Job: stop a cloth harness on the back of a left hand from sliding toward the elbow when its cables push. The pull to hold is 75 N.

Datum is a point in the wrist, midway across it and 8.5 mm under the skin of its back, with x toward the thumb, y toward the fingers and z out of the back of the hand. The front end is sewn under a tab of the harness at x = 53, y = 80 to 91, z = 7, above the web between thumb and index finger. The rear end is sewn on the outside of a cuff under the wrist, around x = 17, z = -30; the cuff's front edge is at about y = 9. Between them lies the ball of the thumb, which runs up to the thumb's knuckle at (60, 77, -30). The hollow of the palm must stay bare for gripping, and the thumb must move. It lies on bare skin for hours. Quantity: 20 a year.

The web of the thumb is the one place on this side of the hand that a strap can hook on, so the strap goes down through it, turns toward the wrist and runs along the thumb's root to the cuff. That path lies on the ball of the thumb and leaves the hollow of the palm free.

It carries 75 N on skin, so it needs padding and little stretch: 2 mm padded cloth on a woven, low-stretch lining. The width is about 11 mm all along and 10.5 mm at the narrowest place, which gives 75 / (10.5 x 2) = 3.6 MPa. A wider strap would creep into the palm.

Its course curves in two directions. A flat strip would pucker on the inside of the bend, so the piece is shaped on a last. The rear end overlaps the cuff by about 10 mm for its seam. The front end comes up to the tab upright. Cut off there, at z = 6.7, it would have only its 2 mm edge to sew, and a seam there can't be trusted with 75 N. So it goes on for 10 mm, turned in flat under the tab, toward the middle of the back of the hand and rising with it. This lap is sewn with three rows of four stitches, in tex 70 polyester thread that breaks at 25 N or more. Even one row alone would hold, at 75 / 4 = 19 N a stitch.

CAD program (CadQuery, mm):

```python
"""Thumb strap. From the hand panel's tab through the thumb's web and along its root to the cuff, as on a wrist brace; it lies on the ball of the thumb, and the hollow of the palm stays bare.
It keeps panel, pad and wrist plate from sliding toward the elbow: of 115 N of push the elastic loops round the roots of the digits take 25, friction 15 and this strap 75."""

import math
import cadquery as cq

WRAP_SEAM = -18
THUMB_STRAP_T, THUMB_STRAP_TOP = 2, 6.7
LAP_X, LAP_Y, LAP_Z, LAP_L, LAP_W, LAP_RISE = 53.7, 80.2, 6.5, 10, 10.6, 14  # front end, from its fold; it rises with the back of the hand
THUMB_STRAP_ROWS = [
    (-8, -34, 30.5, -30.5, 30, 2.6, WRAP_SEAM), (10, -33.5, 36.5, -30.8, 30, 2.8, WRAP_SEAM), (26, -29, 39, -30.3, 30, 2.7, -12), (42, -26, 44, -27.7, 30, 2.9, -5),
    (58, -26, 50.5, -22.2, 30, 3.3, 2), (74, -26, 52, -16.5, 30, 4, THUMB_STRAP_TOP), (90, -26, 52, -12.2, 30, 4.5, THUMB_STRAP_TOP), (100, -26, 52, -10, 30, 4.5, THUMB_STRAP_TOP),
]
THUMB_STRAP_EDGES = [(23, -2), (28.5, 24), (29, 45), (26.5, 61), (30.5, 70.5), (41, 75), (56, 81)], [(12, 0), (18, 24), (18, 44), (15.5, 62), (22, 78), (38, 86), (56, 92)]


def sin(degrees):
    return math.sin(math.radians(degrees))


def cos(degrees):
    return math.cos(math.radians(degrees))


def section(y, x0, x1, z0, z1, n, mid):
    """Points of a superellipse across y; n is its fullness."""
    points = []
    for angle in range(0, 360, 15):
        c, s = cos(angle), sin(angle)
        reach = (abs(c) ** n + abs(s) ** n) ** (-1 / n)
        points.append(cq.Vector((x0 + x1) / 2 + (x1 - x0) / 2 * reach * c, y, mid + (z1 - mid if s >= 0 else mid - z0) * reach * s))
    return points


def hull(rows, grow=0):
    """A smooth body through rows, grown all round by a cloth's thickness."""
    rings, wires = [section(*row) for row in rows], []
    for k, ring in enumerate(rings):
        grown = []
        for i, p in enumerate(ring):
            across = ring[(i + 1) % len(ring)] - ring[i - 1]
            along = rings[min(k + 1, len(rings) - 1)][i] - rings[max(k - 1, 0)][i]
            out = cq.Vector(across.z, 0, -across.x).normalized()
            grown.append(p + out * (grow * math.hypot(1, along.dot(out) / along.y)))
        spline = cq.Edge.makeSpline(grown, periodic=True, parameters=list(range(len(ring) + 1)))
        wires.append(cq.Wire.assembleEdges([spline]))
    return cq.Workplane(obj=cq.Solid.makeLoft(wires))


def thumb_strap_outline(inner, outer):
    return (
        cq.Sketch()
        .spline(inner)
        .spline(outer)
        .segment(inner[0], outer[0])
        .segment(inner[-1], outer[-1])
        .assemble()
    )


rows = THUMB_STRAP_ROWS
thickness = THUMB_STRAP_T
outline = thumb_strap_outline(*THUMB_STRAP_EDGES)

strap = (
    cq.Workplane("XY", origin=(0, 0, THUMB_STRAP_TOP))
    .placeSketch(outline)
    .extrude(-50)
)

# lap for the seam, turned in under the tab
lap = (
    cq.Workplane("XZ", origin=(LAP_X, LAP_Y, LAP_Z))
    .transformed(rotate=(0, 0, -LAP_RISE))
    .rect(-LAP_L, -thickness, centered=False)
    .extrude(-LAP_W)
)

result = hull(rows, thickness).cut(hull(rows)).intersect(strap).union(lap)
```
